Deck for a 3 m uncrewed boat, 50 a year, salt water. Millimetres: x port, y aft.

Less 2.6 clearance, the rim's opening is ±341 at y −1165, ±414 from −960 to −850, ±430 at −790, ±567 at −290, ±530 at 900; bow tip −1483. Its seat falls 38° outside x ±424 and 5° ahead of y −1060. M5 inserts stand 19 inside that line, mostly 58–90 apart. The rim grows 0.15 mm/m per K; allow ±30 K.

Openings: hatch 466×400 at y −630; engine lid 340×530 at 415; filler 71 at −129, six M5 on radius 62, the first 20° from port toward aft; air pipe 60 at (−342,−518), M4 on 80×120. The petrol filler's flange, 140 across, bears on the deck's underside and earths the deck.

Fixings: mast with 5.9 kg radar, M6 at x ±265, y 200/340/480/620; camera, four M5 on radius 50 at −1155; pods, M4 on 52 square at (±328,−827); hinges, M5 at x ±114/±146, y −372.

Ø16 stems: camera, pods, (±351,−650), (233,−109), (86,780), (−175,755), (−140,755).

One 3 mm sheet of 5052 makes the whole deck. It is laser-cut, folded on a brake and powder-coated. On a sharp edge powder lies thin and salt water gets in, so the open edges are broken 0.4 mm with a router, on both faces of the flat blank, before it is folded and coated. So small a break isn't drawn. The underside is masked 140 mm across round the filler's hole: powder there would cut the deck off from its earth, and a spark could light the petrol vapour. The mask has no shape, so the program notes it beside the filler's place. The blank, about 2.38 × 1.2 m, fits a 2.5 × 1.25 m sheet.

Three straight folds follow the rim's seat: 38° down each side and 5° down at the foredeck. Ahead of y −850 the deck is at most 414 mm wide each side, inside the side folds at 424, so the folds never cross.

Heat decides the edge. Aluminium grows 0.023 mm/m per K against the rim's 0.15, which is 3.8 mm per metre over 30 K. Each rim screw gets a slot 6.4 mm wide, for a 6 mm shoulder, pointing at one fixed place on the centreline at y −290, the deck's middle. The furthest screw is 1.29 m away and can move 5 mm either way. Trimmed 2 mm, the bow tip has 4.6 mm free and moves 4.5.

Everything else is a plain cut hole.

CAD program (FreeCAD, mm):

```python
"""Deck."""

import math
import FreeCAD as App
import Part
from FreeCAD import Vector

DECK_T = 3
BEND_R, BEND_K = 6, 0.43
DRIFT = 0.004
DECK_FIXED_Y = -290
SLOT_WIDTH = 6.4
FOLD_X, SHOULDER, FOLD_Y, FOREDECK = 424, 38, -1060, 5
DECK_END = 900
DECK_TRIM = 2
# Edge break 0.4: routed on both faces of the open edges, before folding and coating; it isn't drawn
DECK_PLAN = [(0, -1566, 165), (358, -1165, 560), (414, -960, 150), (414, -850), (430, -790), (567, -290, 12), (530, DECK_END, 6)]
SCREW_INSET, BOW_PITCH, CROSS_PITCH = 19, 72, 83
HATCH_Y = -630
HATCH_WIDTH = 530
HATCH_LENGTH = 464
HATCH_R = 70
HATCH_LAP = 32
HINGE_X = 130
HINGE_Y = -390
POD_X = 328
POD_Y = -827
HOOD_X = -342
HOOD_Y = -518
AIR_D = 60
LIGHT_X, LIGHT_Y = 351, -650
FILLER_Y, FILLER_SCREW_R = -129, 62  # the underside is masked 140 across round this hole: bare metal earths the deck
STOP_AT, SOCKET_AT = (233, -109), (86, 780)
GLAND_AT = [(-175, 755), (-140, 755)]
ENGINE_LID_Y, ENGINE_LID, ENGINE_LID_GAP = 415, (340, 530, 40), 1  # flush under the mast's arch
MAST_FOOT_X = 237
MAST_BOLT_OUT = 28
MAST_BOLT_Y = [200, 340, 480, 620]
POST_Y = -1155
SIDES = (-1, 1)  # starboard, port


def cos(degrees):
    return math.cos(math.radians(degrees))


def sin(degrees):
    return math.sin(math.radians(degrees))


def tan(degrees):
    return math.tan(math.radians(degrees))


def grid(across, along):
    """The four corners of a bolt pattern."""
    return [(i * across / 2, j * along / 2) for i in SIDES for j in SIDES]


def ring(radius, count, start=0):
    angles = [start + 360 * i / count for i in range(count)]
    return [(radius * cos(a), radius * sin(a)) for a in angles]


def on(frames, places):
    """Each of the places on each of the frames."""
    return [(x + u, y + v) for x, y in frames for u, v in places]


def symmetric(half):
    """A list of corners on the +x side, closed by its mirror image."""
    return [*half, *[(-c[0], *c[1:]) for c in reversed(half) if c[0]]]


def outline(*corners, inset=0):
    """A counter-clockwise polygon with rounded corners, as edges that start at the first corner."""
    points = [Vector(c[0], c[1], 0) for c in corners]
    arcs = []
    for before, (x, y, *radius), after in zip(points[-1:] + points[:-1], corners, points[1:] + points[:1]):
        corner = Vector(x, y, 0)
        u, v = (corner - before).normalize(), (after - corner).normalize()
        half = math.degrees(u.getAngle(v)) / 2
        inward = Vector(-u.y - v.y, u.x + v.x, 0).normalize()
        corner = corner + inward * (inset / cos(half))
        r = max(radius[0] - inset, 0) if radius else 0
        arcs.append((corner - u * (r * tan(half)), corner + inward * (r / cos(half) - r), corner + v * (r * tan(half))))
    edges = []
    for (start, middle, end), following in zip(arcs, arcs[1:] + arcs[:1]):
        if start.distanceToPoint(end) > 1e-6:
            edges.append(Part.Arc(start, middle, end).toShape())
        edges.append(Part.LineSegment(end, following[0]).toShape())
    return edges


def panel(width, length, radius, y=0):
    w, h = width / 2, length / 2
    return Part.Wire(outline((-w, y - h, radius), (w, y - h, radius), (w, y + h, radius), (-w, y + h, radius)))


# Bends: (way outward, distance of the sharp corner, angle downward).
# Sizes are measured along the underside to these sharp corners.
DECK_BENDS = [(Vector(0, -1, 0), -FOLD_Y, FOREDECK), *[(Vector(side, 0, 0), FOLD_X, SHOULDER) for side in SIDES]]


def allowance(angle):
    return math.radians(angle) * (BEND_R + BEND_K * DECK_T)


def flat(x, y, *radius):
    """Where a point lies in the blank."""
    point = Vector(x, y, 0)
    for out, corner, angle in DECK_BENDS:
        past = Vector(x, y, 0).dot(out) - corner
        deduction = 2 * BEND_R * tan(angle / 2) - allowance(angle)
        share = 0.5 if abs(past) < 1e-6 else float(past > 0)
        point = point - out * (deduction * share)
    return (point.x, point.y, *radius)


def pierce(d, points):
    return [Part.Wire(Part.makeCircle(d / 2, Vector(*flat(*p), 0))) for p in points]


def fold(blank):
    rest, done = blank.extrude(Vector(0, 0, DECK_T)), []
    for out, corner, angle in DECK_BENDS:
        a = allowance(angle)
        sharp = out * corner
        turn = App.Rotation(Vector(0, 0, 1), math.degrees(math.atan2(out.y, out.x)))
        line = App.Placement(Vector(*flat(sharp.x, sharp.y), 0), turn)

        def zone(start, length):
            return Part.makeBox(length, 8000, 20, Vector(start, -4000, -10)).transformed(line.toMatrix())

        def swung(share):
            swing = App.Placement(Vector(-a / 2, 0, -BEND_R), App.Rotation(Vector(0, 1, 0), angle * share))
            return line * swing * App.Placement(Vector(a / 2 - a * share, 0, BEND_R), App.Rotation())

        move = swung(1) * line.inverse()
        done += [s.transformed(move.toMatrix()) for s in rest.common(zone(a / 2, 4000)).Solids]
        strip = rest.common(zone(-a / 2, a))
        corners = [line.inverse().multVec(v.Point) for v in strip.Vertexes]
        ends = [[f(c.y for c in corners if abs(c.x - u) < 1e-4) for f in (min, max)] for u in (-a / 2, a / 2)]
        cuts = []
        for share in (0, 0.25, 0.5, 0.75, 1):
            lo, hi = [p + (q - p) * share for p, q in zip(*ends)]
            u = a * (share - 0.5)
            section = [(u, lo, 0), (u, hi, 0), (u, hi, DECK_T), (u, lo, DECK_T), (u, lo, 0)]
            cuts.append(Part.makePolygon([swung(share).multVec(Vector(*p)) for p in section]))
        done.append(Part.makeLoft(cuts, True, False))
        rest = rest.cut(zone(-a / 2, 4000))
    first, *others = rest.Solids + done
    return first.multiFuse(others, 1e-4)


def crossing(face, y):
    """Where a line from the middle to port leaves a face's outline."""
    inside = face.common(Part.makeLine(Vector(0, y, 0), Vector(1000, y, 0)))
    return (max(v.X for v in inside.Vertexes), y)


def spaced(a, b, count):
    return [tuple(p + (q - p) * i / (count - 1) for p, q in zip(a, b)) for i in range(count)]


def mirrored(points):
    return [(side * x, y) for side in SIDES for x, y in points]


def unrolled(x, y, *radius):
    """A point of the deck's plan, measured along its slopes."""
    return (x + max(x - FOLD_X, 0) * (1 / cos(SHOULDER) - 1), y - max(FOLD_Y - y, 0) * (1 / cos(FOREDECK) - 1), *radius)


DECK_OUTLINE = symmetric([unrolled(*c) for c in DECK_PLAN])
CROSS_X = [CROSS_PITCH * (i + 0.5) for i in range(6)]


def along(edges, run):
    """The point at a distance along a chain of edges."""
    for edge in edges:
        if run <= edge.Length:
            return edge.valueAt(edge.getParameterByLength(run))
        run -= edge.Length


def deck_screw_points():
    edges = outline(*DECK_OUTLINE, inset=SCREW_INSET)
    row = Part.Face(Part.Wire(edges))
    stem = edges[0].Length / 2
    runs = [24 + BOW_PITCH * i for i in range(7)] + [540, 625, 710, 780]
    fore = [(p.x, p.y) for p in (along(edges, stem + run) for run in runs)]
    first, corner, last = [crossing(row, y) for y in (-670, -287, DECK_END - SCREW_INSET - 1)]
    aft = [(x, last[1]) for x in (*CROSS_X[:5], 470)]
    return mirrored([*fore, (FOLD_X - 22, -815), *spaced(first, corner, 8)[:-1], *spaced(corner, last, 14), *aft])


def drift_slots(points, fixed_y, width=SLOT_WIDTH):
    """Slots that point at the fixed place, and are as long as the drift there asks."""
    slots = []
    for x, y in points:
        way = Vector(x, y - fixed_y, 0).normalize()
        half = way * (math.ceil(2 * DRIFT * math.hypot(x, y - fixed_y)) / 2)
        a, b = Vector(x, y, 0) - half, Vector(x, y, 0) + half
        tip, aside = way * (width / 2), Vector(-way.y, way.x, 0) * (width / 2)
        slots.append(Part.Wire([
            Part.LineSegment(a - aside, b - aside).toShape(),
            Part.Arc(b - aside, b + tip, b + aside).toShape(),
            Part.LineSegment(b + aside, a + aside).toShape(),
            Part.Arc(a + aside, a - tip, a - aside).toShape(),
        ]))
    return slots


DECK_SCREW_POINTS = deck_screw_points()
POST = (0, POST_Y)
HATCH_OPENING = (HATCH_WIDTH - 2 * HATCH_LAP, HATCH_LENGTH - 2 * HATCH_LAP, HATCH_R - HATCH_LAP)
HINGES = [(side * HINGE_X, HINGE_Y) for side in SIDES]
FIXED_LEAF_HOLES = [(side * 16, 18) for side in SIDES]
PODS = [(side * POD_X, POD_Y) for side in SIDES]
POD_HOLES = grid(52, 52)
HOOD = (HOOD_X, HOOD_Y)
HOOD_HOLES = grid(80, 120)
FOOT_HOLES = ring(50, 4)
FILLER = (0, FILLER_Y)
FILLER_HOLES = ring(FILLER_SCREW_R, 6, start=20)
SIDE_LIGHTS = [(side * LIGHT_X, LIGHT_Y) for side in SIDES]
MAST_BOLTS = [(side * (MAST_FOOT_X + MAST_BOLT_OUT), y) for side in SIDES for y in MAST_BOLT_Y]


def engine_lid_outline(inset=0):
    width, length, radius = ENGINE_LID
    return panel(width - 2 * inset, length - 2 * inset, radius - inset, y=ENGINE_LID_Y)


def deck_blank():
    wires = [
        Part.Wire(outline(*[flat(*c) for c in DECK_OUTLINE], inset=DECK_TRIM)),
        panel(*HATCH_OPENING, y=HATCH_Y),
        engine_lid_outline(-ENGINE_LID_GAP),
        *drift_slots([flat(*p) for p in DECK_SCREW_POINTS], DECK_FIXED_Y),
        *pierce(5.5, on([POST], FOOT_HOLES) + on([FILLER], FILLER_HOLES) + on(HINGES, FIXED_LEAF_HOLES)),
        *pierce(4.5, on(PODS, POD_HOLES) + on([HOOD], HOOD_HOLES)),
        *pierce(6.6, MAST_BOLTS),
        *pierce(16.5, [POST, *PODS, *SIDE_LIGHTS, *GLAND_AT, STOP_AT, SOCKET_AT]),
        *pierce(AIR_D + 1, [HOOD]),
        *pierce(71, [FILLER]),
    ]
    return Part.makeFace(wires, "Part::FaceMakerBullseye")


def make_deck():
    return fold(deck_blank())


result = make_deck()
Part.show(result)
```
